This piece sets where an artificial knee comes to rest when straight. It sits in an M10 × 1 thread through a steel wall 11 mm thick, whose rear face is 13 mm ahead of the swinging link that it stops. It carries a polyurethane ring, 15 mm outside, 5.8 bore and 9.5 long, which the link meets first; past 3 mm of squeeze, metal must take over. In a stumble the link pushes along the axis with about 6 kN. A fitter adjusts it from the front, where a removable cover leaves 3.5 mm of room ahead of the wall. A nylon-tipped M4 set screw in the wall's side bears on the thread and holds the setting. Sweat gets in. The yearly need is 300.

Six kilonewtons on a small nose, in sweat, calls for tempered stainless 420, turned from bar in one piece.

The nose is 6 mm across, so the 5.8 mm ring grips it, and it ends 3 mm short of the ring's face. In a stumble its shank bears 6,000 / 28.3 = 212 MPa and its 5 mm end face about 306, against a yield of 600. The tilted link touches its edge first, so the edge is chamfered and will bed in a little. Landing there, 2.5 mm off the axis, the load also bends the shank: 6,000 × 2.5 / 21.2 = 708 MPa, or 920 with the push. That is over 600, so the screw must be hardened after machining and tempered at about 200 °C, which gives a yield of some 1,300.

Behind the ring a 15 mm collar, 2 mm thick, backs its full face. The M10 × 1 thread fills the whole 11 mm wall, and the fine pitch moves the stop 1 mm a turn. The collar stands about 1.6 mm off the wall, which is the room to turn it in. The front end carries a broached 4 mm hexagon, 5 mm deep, over a drilled hole that gives the chips somewhere to go. It projects only 1.4 mm from the wall.

CAD program (CadQuery, mm):

```python
"""Stop screw. Its collar backs the bumper, whose face is z = 0. The rear link meets its nose only under more than the wearer's weight."""

import cadquery as cq

LEAD = 0.5  # chamfers that lead a piece in
FINE_LEAD = 0.7  # and on a fine thread
STOP_D = 10
STOP_LENGTH = 25.5  # from the face of the bumper
STOP_KEY = 4
STOP_HEX = 4.06  # across the flats, as broached
STOP_HEX_DEPTH = 5
STOP_DRILL = 7
STOP_NOSE_D = 6
STOP_COLLAR = 2
STOP_RELIEF_D = 8.5
STOP_RELIEF_W = 1.5
BUMPER_D = 15
BUMPER_LENGTH = 9.5
BUMPER_PROUD = 3  # of the screw's nose

nose, collar, relief, thread, back = STOP_NOSE_D / 2, BUMPER_D / 2, STOP_RELIEF_D / 2, STOP_D / 2, BUMPER_LENGTH + STOP_COLLAR
hex_socket = (
    cq.Workplane("XY", origin=(0, 0, STOP_LENGTH))
    .polygon(6, STOP_HEX, circumscribed=True)
    .extrude(-STOP_HEX_DEPTH)
    .rotate((0, 0, 0), (0, 0, 1), 30)
)
screw = (
    cq.Workplane("XZ")
    .polyline([
        (0, BUMPER_PROUD), (nose - LEAD, BUMPER_PROUD), (nose, BUMPER_PROUD + LEAD), (nose, BUMPER_LENGTH), (collar, BUMPER_LENGTH), (collar, back), (relief, back),
        (relief, back + STOP_RELIEF_W), (thread, back + STOP_RELIEF_W), (thread, STOP_LENGTH - FINE_LEAD), (thread - FINE_LEAD, STOP_LENGTH), (0, STOP_LENGTH),
    ])
    .close()
    .revolve(360, (0, 0, 0), (0, 1, 0))
    .faces(">Z").workplane(origin=(0, 0, STOP_LENGTH))
    .hole(STOP_KEY, STOP_DRILL)
    .cut(hex_socket)
)

result = screw
```
